A drone carries 25 litres of wash water in a tank lowered between two frame rails. Heights are from the rails' top faces, other distances from the tank's centre.

- Rails: inner faces at x ±147, 30 mm wide, 45 mm high. The tank hangs from them.
- Frame plates and covers leave y ±139 free. Nothing of the tank may reach lower than −400.
- Under each rail a keeper is slid in from the side. Its two noses reach in to x ±122.3, from y 20.5 to 60 on both sides of centre, at heights −45 to −63.2. Slots for its screws let it shift 2 mm in or out. The noses must hold the tank down, sideways, and fore and aft.
- Two filling caps, thread 100 × 5, reachable from either side of the aircraft; one outlet cap, thread 56 × 5, at the lowest point.
- The operator must see when 25 litres are in.
- No budget for a hardened mould; 100 a year.

A hollow body of this size at 100 a year suits rotational moulding: one cheap tool and a 3 mm HDPE wall, translucent enough to show the water.

Between the rails the tank is about 285 mm wide, over 4 mm clear on each side. Above them it widens to 376 mm, and the shoulders rest on the rails, so the weight needs no fastener. A groove under each rail, 22 mm high, takes the keeper's noses. A 40 mm land interrupts it at the centre and stands between them, which stops the tank sliding fore and aft. The groove's upper wall lies 2 mm above the noses, so that moulding scatter does not lift the shoulders off the rails. Its lower wall lies 1.8 mm below them, so that the keeper still goes in; the tank can rise by that much before the noses hold it.

The mould parts into front and rear halves. The grooves run towards the ends and the necks lie on the parting plane, so all of them release. The fillers stand on sloping shoulders, one to each side, and the outlet is at the bottom. A sunk line 28.5 mm above the rails marks 25 litres.

CAD program (CadQuery, mm):

```python
"""Tank. x and y start at its centre; the rails' top faces, from which the brief counts heights, lie at z = HIGH_Z = 592.5."""

import math
import cadquery as cq

SIDES = (1, -1)
ARM_Z = 570
BEAM = 45
LOW_Z, HIGH_Z = ARM_Z - BEAM / 2, ARM_Z + BEAM / 2
RAIL_W = 30
RAIL_END = 378
TANK_ROUND = 22
LEDGE_BLEND = 3
NECK_BLEND = 1.5
LIP_ROUND = 4.5
TANK_WALL = 3
TANK_HEAD = [(163, 100, HIGH_Z + TANK_ROUND), (140, 114, HIGH_Z + TANK_ROUND), (166, 96, 668), (140, 112, 655), (84, 58, 727)]
TANK_BELLY = [(122, 95, 640), (100, 110, 640), (113, 90, 300), (92, 105, 300), (62, 62, 247)]
SHOULDER_SLOPE = math.degrees(math.atan2(TANK_HEAD[4][2] - TANK_HEAD[2][2], TANK_HEAD[2][0] - TANK_HEAD[4][0]))
TANK_GROOVE_X, TANK_GROOVE_ZS, TANK_GROOVE_R, TANK_LAND = 122, (LOW_Z - 20, LOW_Z + 2), 5, 40  # a groove under each rail, parted by a land, takes a forked keeper
FILL_LINE_Z, FILL_LINE_R, FILL_LINE_DEPTH = 621, 6, 1.5  # a sunk line on each side of the translucent tank marks 25 litres
FILLER_D = 100
FILLER_H = 20
FILLER_MOUTH = 80
NECK_PLAY = 1.5
OUTLET_D, OUTLET_H, OUTLET_MOUTH = 56, 20, 38
TANK_FLOOR = TANK_BELLY[4][2] - TANK_ROUND
FILLERS = [
    cq.Plane(
        cq.Location((s * (TANK_HEAD[2][0] + TANK_HEAD[4][0]) / 2, 0, (TANK_HEAD[2][2] + TANK_HEAD[4][2]) / 2))
        * cq.Location((0, 0, 0), (0, 1, 0), s * SHOULDER_SLOPE)
        * cq.Location((0, 0, TANK_ROUND))
    )
    for s in SIDES
]
OUTLET = cq.Plane((0, 0, TANK_FLOOR), (1, 0, 0), (0, 0, -1))


def drill(body, places, height, d, depth):
    """Holes that run into the piece from the given height over each place."""
    for at in places:
        body = body.cut(cq.Workplane(at).workplane(offset=height).circle(d / 2).extrude(-depth))
    return body


def convex_solid(points):
    """The convex solid that spans the points."""
    points = [cq.Vector(*p) for p in points]
    sides = {}
    for i, a in enumerate(points):
        for j, b in enumerate(points[:i]):
            for c in points[:j]:
                normal = (b - a).cross(c - a).normalized()
                heights = [(p - a).dot(normal) for p in points]
                if max(heights) < 1e-6 or min(heights) > -1e-6:
                    corners = tuple(k for k, h in enumerate(heights) if abs(h) < 1e-6)
                    sides[corners] = normal if max(heights) < 1e-6 else normal * -1
    faces = []
    for corners, normal in sides.items():
        outline = [points[k] for k in corners]
        centre = sum(outline, cq.Vector(0, 0, 0)) * (1 / len(outline))
        plane = cq.Plane(centre, outline[0] - centre, normal)

        def turn(p):
            local = plane.toLocalCoords(p)
            return math.atan2(local.y, local.x)

        # start between two corners, so that rounding at half a turn cannot upset the order
        outline.sort(key=turn)
        faces.append(cq.Face.makeFromWires(cq.Wire.makePolygon(outline, close=True)))
    return cq.Workplane(obj=cq.Solid.makeSolid(cq.Shell.makeShell(faces)))


def edges_on(body, lumps, low, high):
    """The body's edges between two heights that lie on the skin of every lump."""
    skins = [lump.shells().val() for lump in lumps]

    def fits(e):
        middle = e.positionAt(0.5)
        if not low <= middle.z <= high:
            return False
        return all(skin.distance(cq.Vertex.makeVertex(*middle.toTuple())) < 0.01 for skin in skins)

    return body.edges().filter(fits)


def tank_body(inset=0):
    """The tank's outside, which is the mould's cavity, or with inset its inside."""
    lumps = []
    for rows in (TANK_HEAD, TANK_BELLY):
        core = convex_solid([(s * x, t * y, z) for x, y, z in rows for s in SIDES for t in SIDES])
        lumps.append(core.shell(TANK_ROUND - inset).union(core))
    body = lumps[0].union(lumps[1])
    body = edges_on(body, lumps, HIGH_Z - 1, HIGH_Z + TANK_ROUND).fillet(LEDGE_BLEND + inset)

    low, high = TANK_GROOVE_ZS
    grooves = (
        cq.Workplane("XY", origin=(0, 0, (low + high) / 2))
        .rarray(2 * (TANK_GROOVE_X + RAIL_W), TANK_LAND + RAIL_END, 2, 2)
        .box(2 * (RAIL_W + inset), RAIL_END + 2 * inset, high - low + 2 * inset)
        .edges()
        .fillet(TANK_GROOVE_R + inset)
    )
    body = body.cut(grooves)
    body = edges_on(body, lumps[1:], low - inset - 1, high + inset + 1).fillet(TANK_GROOVE_R - inset)

    fill_lines = (
        cq.Workplane("XZ")
        .pushPoints([(s * (TANK_HEAD[0][0] + TANK_ROUND + FILL_LINE_R - FILL_LINE_DEPTH), FILL_LINE_Z) for s in SIDES])
        .circle(FILL_LINE_R + inset)
        .extrude(RAIL_END, both=True)
    )
    body = body.cut(fill_lines)

    for places, d, height in ((FILLERS, FILLER_D - NECK_PLAY, FILLER_H), ([OUTLET], OUTLET_D - NECK_PLAY, OUTLET_H)):
        for at in places:
            neck = cq.Workplane(at).workplane(offset=-TANK_ROUND / 2).circle(d / 2 - inset).extrude(height + TANK_ROUND / 2 - inset)
            body = body.union(neck)
        for level, radius in ((-inset, NECK_BLEND + inset), (height - inset, LIP_ROUND - inset)):
            centres = [at.toWorldCoords((0, 0, level)) for at in places]
            body = (
                body.edges("%CIRCLE")
                .filter(lambda e: min((e.arcCenter() - c).Length for c in centres) < 0.01)
                .fillet(radius)
            )
    return body


tank = tank_body().cut(tank_body(TANK_WALL))
tank = drill(tank, FILLERS, FILLER_H, FILLER_MOUTH, TANK_WALL + 1)
tank = drill(tank, [OUTLET], OUTLET_H, OUTLET_MOUTH, TANK_WALL + 1)

result = tank
```
